Each jaw of a brick clamp has four legs under a top plate. We want a panel that ties the legs together at their upper ends, on the side that faces the bricks.

Depths are from the face of the grip pad, heights from the top plate's underside. The legs' front faces lie in one plane, 25 mm behind the pad's face. They are 60 mm wide. The inner two are centred 245 mm either side of the middle. The outer two are centred at 398 mm at the top and lean outward by 14° as they go down.

Only the pad may touch the pack, which can be as high as the panel. Under full grip the jaw's spring and play bring its top up to 12 mm nearer to the bricks, and the pad may wear by 5 mm. Allow for 80 panels a year.

The room in front of the legs decides the thickness. Of the 25 mm behind the pad's face, 12 go to spring and play and 5 to wear, so 8 mm remain. A 6 mm plate leaves 2 mm in the worst case; an 8 mm plate would just touch the pack.

The panel is 100 mm high and sits against the top plate. Its upper edge is 856 mm long, which brings it flush with the outer edges of the outer legs. Its ends slope by 14° and follow those legs down, so no corner sticks out and each leg can be welded along its edge.

It is a flat S355 blank, laser cut, welded in and painted with the jaw.

The part in build123d (millimetres):

```python
"""Apron. The origin is the middle of its upper edge, halfway through the plate and so 22 mm behind the pad's face; y points up, z away from the bricks."""

from collections import namedtuple
from math import radians, tan
from build123d import *

Flat = namedtuple("Flat", "w h t")
leg_splay = 14
APRON = Flat(856, 100, 6)  # it stays off the pack's top courses when the jaw springs and the pad is worn


def outline(*corners):
    with BuildSketch() as shape:
        Polygon(*corners, align=None)
    return shape.sketch


def symmetric(*corners):
    """An outline from its right half."""
    return outline(*corners, *[(-x, y) for x, y in reversed(corners)])


with BuildPart() as part:
    extrude(symmetric((APRON.w / 2 + APRON.h * tan(radians(leg_splay)), -APRON.h), (APRON.w / 2, 0)), APRON.t / 2, both=True)

result = part.part
```
